This piece stands on the bench, carries 24 tubes (20 N, columns 29 mm apart along x) and holds two decks. Datum: rack centre, bench at z = 0.

Decks, 246 x 104 x 3 mm: undersides at z = 35 and 63, rims solid from y = 45.3 to 47.3. Sprung tabs at x = ±56 and ±97 on long edges, y = ±27 on short: stems 3.6 mm, heads 4.6 mm, squeezing to 3.9 mm, barb backs 0.4 mm inside the outline. Notches 3.2 mm deep: 19 mm at long-edge tabs, 70.4 mm mid-short-edge.

It must pack flat within 9 mm, rise by hand, drain with 1.5 mm open beneath, and stack within 3 mm either way. One end takes a 60 x 20 mm label. Lifted full by one end: 21 N, plus 22 N on each upper tab there. Steam at 121 °C, bleach. Yearly: 30,000.

Packing flat and rising by hand call for walls hinged to the floor. I injection mould everything in one piece of polypropylene, which stands the steam and can bend at webs 0.35 mm thick. The walls are moulded upright, with slides for their outer faces and slots, and taper inside from 3.3 to 2.7 mm so the core can leave.

The side walls are four 16 mm uprights on a low rail; the end walls are 70 mm wide, to fit the notches. Slots 3.9 mm wide make the heads squeeze, and 0.5 mm recesses take the barbs. The slots are 3.6 mm high, since they dip as a wall leans out.

The floor is a mesh of 2.16 mm holes. Ribs 2 mm deep under the tube columns stiffen it and keep it open below if it sags. The uprights rise 3.5 mm above the upper deck, and L-shaped feet of that height hook round the outer four when stacked.

The part in CadQuery (millimetres):

```python
"""Base. Floor, feet and four hinged walls in one moulding."""

from math import radians, tan
import cadquery as cq

LENGTH, WIDTH, HEIGHT, CORNER_R = 246, 104, 69.5, 6  # the height is over feet and tips
DRAFT, EDGE_R = 1, 0.6
FLOOR_Z, FLOOR_T, NOTCH_PLAY = 3.5, 2.5, 1.5
MESH_HOLE, MESH_PITCH, MESH_COLUMNS, MESH_ROWS = 2.16, 4.25, 54, 22
MESH_L = MESH_ROWS * MESH_PITCH
FOOT_T, LEG_L = 1.8, 6.5
LEG_T, FOOT_R = 1.1, 0.5  # the foot's lengthwise leg
RIB_T, RIB_H, RIB_L = 1.6, 2, 88  # a rib under each column of tubes, 1.5 clear of the bench
WALL_T, RAIL_Z, TIP_R, ROOT_R = 3.3, 9.5, 2.5, 2
CORE_DRAFT = 0.5
UPRIGHT_W, UPRIGHT_X = 16, (-97, -56, 56, 97)
SIDE_W = 2 * UPRIGHT_X[-1] + UPRIGHT_W
END_W, EAR_W, EAR_Y = 70, 15, (-27, 27)
WINDOW_W, WINDOW_TOP = 38, 35
OVAL_W, OVAL_H, OVAL_Z = 37, 8.5, 55.5
DIMPLE_D, SIDE_DIMPLE_Z, END_DIMPLE_Z, MARK_DEPTH, MARK_SLOPE = 2.2, 5.5, 39, 0.4, 30
WEB_T, WEB_LAND, WEB_RISE, WEB_INSET = 0.35, 1.8, 0.5, 1
WEB_R, WEB_LAP = 0.5, 0.05  # the radii at a web's roots, which run on into wall and floor
FLOOR_NOTCH = WALL_T + WEB_LAND
HINGE_Y, HINGE_Z = WALL_T + WEB_LAND / 2, FLOOR_Z + WEB_RISE + WEB_T / 2
DECK_T = 3
DECK_Z = (35, 63)
PITCH = (29, 32.5)
PLACES = (8, 3)
RECESS_W, RECESS_H, RECESS_DEPTH = 6.5, 4.5, 0.5
SLIT = 1.4
PRONG_T = 1.1
SIDE_PLAY = 0.15
HEADROOM = 0.6  # a tab rests on its slot's lower edge, and the slot dips as its wall swings out
STEM_W = SLIT + 2 * PRONG_T
SLOT_W, SLOT_H = STEM_W + 2 * SIDE_PLAY, DECK_T + HEADROOM


def polygon(points):
    """A closed outline through the points."""
    return cq.Wire.makePolygon([cq.Vector(x, y, 0) for x, y in points], close=True)


def rounded(outline, radius, chosen=lambda v: True):
    """The outline with its chosen corners rounded."""
    return outline.fillet2D(radius, [v for v in outline.Vertices() if chosen(v)])


def prism(workplane, outline, distance):
    """The outline extruded from the workplane, with draft."""
    return workplane.eachpoint(lambda loc: outline.moved(loc), True).extrude(distance, taper=DRAFT)


def plate_outline():
    """The rack's plan, notched for the walls."""
    x, y = LENGTH / 2, WIDTH / 2
    notch_x, notch_y = SIDE_W / 2 + NOTCH_PLAY, END_W / 2 + NOTCH_PLAY
    quarter = [
        (x - FLOOR_NOTCH, notch_y),
        (x, notch_y),
        (x, y),
        (notch_x, y),
        (notch_x, y - FLOOR_NOTCH),
    ]
    half = quarter + [(-px, py) for px, py in reversed(quarter)]
    outline = polygon(half + [(-px, -py) for px, py in half])

    def is_corner(v):
        return abs(v.X) > x - 0.01 and abs(v.Y) > y - 0.01

    outline = rounded(outline, EDGE_R, lambda v: not is_corner(v))
    return rounded(outline, CORNER_R, is_corner)


def side_outline():
    """A rail with four uprights, drawn down to the bench."""
    tops = []
    for x in reversed(UPRIGHT_X):
        right, left = x + UPRIGHT_W / 2, x - UPRIGHT_W / 2
        tops += [(right, RAIL_Z), (right, HEIGHT), (left, HEIGHT), (left, RAIL_Z)]
    outline = polygon([(-SIDE_W / 2, 0), (SIDE_W / 2, 0), *tops[1:-1]])
    outline = rounded(outline, ROOT_R, lambda v: abs(v.Y - RAIL_Z) < 0.01)
    return rounded(outline, TIP_R, lambda v: v.Y > HEIGHT - 0.01)


def end_outline():
    """A label panel with two ears, drawn down to the bench."""
    x, ear_x, ear_z = END_W / 2, END_W / 2 - EAR_W, DECK_Z[1] + DECK_T
    outline = polygon(
        [
            (-x, 0),
            (x, 0),
            (x, HEIGHT),
            (ear_x, HEIGHT),
            (ear_x, ear_z),
            (-ear_x, ear_z),
            (-ear_x, HEIGHT),
            (-x, HEIGHT),
        ]
    )
    outline = rounded(outline, EDGE_R, lambda v: abs(v.Y - ear_z) < 0.01)
    return rounded(outline, TIP_R, lambda v: v.Y > HEIGHT - 0.01)


def window_outline():
    """The label panel's window, at its wide outer end."""
    growth = WALL_T * tan(radians(DRAFT))
    x, bottom, top = WINDOW_W / 2 + growth, RAIL_Z - growth, WINDOW_TOP + growth
    return rounded(polygon([(-x, bottom), (x, bottom), (x, top), (-x, top)]), ROOT_R + growth)


def web(length):
    """A living hinge along x, with radii at its four roots and hollow ends, so that no tear starts."""
    span = WEB_LAND + 2 * WEB_LAP
    slot_z = WEB_T / 2 + WEB_R
    grooves = (
        cq.Workplane("YZ")
        .pushPoints([(0, -slot_z), (0, slot_z)])
        .slot2D(span, 2 * WEB_R)
        .extrude(length, both=True)
    )
    hollows = cq.Workplane("XY").rarray(length, 1, 2, 1).cylinder(FLOOR_T, (WEB_LAND + WEB_LAP) / 2)
    return (
        cq.Workplane("XY")
        .box(length, span, WEB_T + 2 * (WEB_R - WEB_LAP))
        .cut(grooves)
        .cut(hollows)
    )


def wall(outline, width, slots, dimple_z, label=False):
    """A wall with its hinge; its outer face lies on y = 0."""
    places = [(x, z + SLOT_H / 2) for x in slots for z in DECK_Z]
    panel = prism(cq.Workplane("XZ", origin=(0, WALL_T, 0)), outline, WALL_T)
    if label:
        panel = panel.cut(prism(cq.Workplane("XZ"), window_outline(), -2 * WALL_T))
    panel = panel.faces("<Y").edges().fillet(EDGE_R)
    # The inner face leans outward, and the wall ends level with the floor's underside
    lean = HEIGHT * tan(radians(CORE_DRAFT))
    envelope = (
        cq.Workplane("YZ")
        .polyline(
            [
                (-1, FLOOR_Z),
                (WALL_T, FLOOR_Z),
                (WALL_T - lean, FLOOR_Z + HEIGHT),
                (-1, FLOOR_Z + HEIGHT),
            ]
        )
        .close()
        .extrude(width, both=True)
    )
    panel = panel.intersect(envelope)
    # Slots for the tabs, in recesses that take the barbs
    panel = (
        panel.copyWorkplane(cq.Workplane("XZ"))
        .pushPoints(places)
        .rect(SLOT_W, SLOT_H)
        .cutBlind(-WALL_T)
        .pushPoints(places)
        .rect(RECESS_W, RECESS_H)
        .cutBlind(-RECESS_DEPTH, taper=DRAFT)
    )
    # Round mark, and the oval field of the label panel
    panel = panel.pushPoints([(0, dimple_z)]).circle(DIMPLE_D / 2).cutBlind(-MARK_DEPTH, taper=MARK_SLOPE)
    if label:
        panel = panel.pushPoints([(0, OVAL_Z)]).slot2D(OVAL_W, OVAL_H).cutBlind(-MARK_DEPTH, taper=MARK_SLOPE)
    return panel.union(web(width - 2 * WEB_INSET).translate((0, HINGE_Y, HINGE_Z)))


def mesh_column():
    """One column of the floor's drain holes, which widen toward the top."""
    hole_top = MESH_HOLE + 2 * FLOOR_T * tan(radians(DRAFT))
    return (
        cq.Workplane("XY", origin=(0, 0, FLOOR_Z + FLOOR_T))
        .rect(MESH_PITCH, MESH_L)
        .extrude(-FLOOR_T)
        .rarray(1, MESH_PITCH, 1, MESH_ROWS)
        .rect(hole_top, hole_top)
        .cutBlind(-2 * FLOOR_T, taper=DRAFT)
    )


side = wall(side_outline(), SIDE_W, UPRIGHT_X, SIDE_DIMPLE_Z)
end = wall(end_outline(), END_W, EAR_Y, END_DIMPLE_Z, label=True)
column = mesh_column().solids().val()
bars = [round((i - (PLACES[0] - 1) / 2) * PITCH[0] / MESH_PITCH) * MESH_PITCH for i in range(PLACES[0])]
floor_plane = cq.Plane.named("XY", origin=(0, 0, FLOOR_Z))
ribs = (
    cq.Workplane(floor_plane)
    .pushPoints([(x, 0) for x in bars])
    .slot2D(RIB_L, RIB_T, 90)
    .extrude(-RIB_H, taper=DRAFT)
)

base = prism(cq.Workplane(floor_plane), plate_outline(), FLOOR_T)

# L-shaped feet, which go round the outer uprights' tips of the rack below in a stack
foot_x = SIDE_W / 2 + NOTCH_PLAY + FOOT_T
foot_y = WIDTH / 2 - FLOOR_NOTCH - LEG_T
foot = polygon(
    [
        (foot_x - LEG_L, foot_y),
        (foot_x, foot_y),
        (foot_x, WIDTH / 2),
        (foot_x - FOOT_T, WIDTH / 2),
        (foot_x - FOOT_T, foot_y + LEG_T),
        (foot_x - LEG_L, foot_y + LEG_T),
    ]
)
feet = (
    prism(cq.Workplane(floor_plane), rounded(foot, FOOT_R), -FLOOR_Z)
    .mirror("YZ", union=True)
    .mirror("XZ", union=True)
)
base = base.union(feet)

for angle in (0, 180):
    base = base.union(side.translate((0, -WIDTH / 2, 0)).rotate((0, 0, 0), (0, 0, 1), angle))
for angle in (270, 90):
    base = base.union(end.translate((0, -LENGTH / 2, 0)).rotate((0, 0, 0), (0, 0, 1), angle))

# Mesh, column by column inside a solid border, and the ribs under its bars
base = base.cut(cq.Workplane(floor_plane).rect(MESH_COLUMNS * MESH_PITCH, MESH_L).extrude(FLOOR_T))
columns = [
    column.translate(cq.Vector((i - (MESH_COLUMNS - 1) / 2) * MESH_PITCH, 0, 0))
    for i in range(MESH_COLUMNS)
]
mesh = cq.Workplane("XY").newObject(columns + ribs.solids().vals())

result = base.union(mesh, clean=False)
```
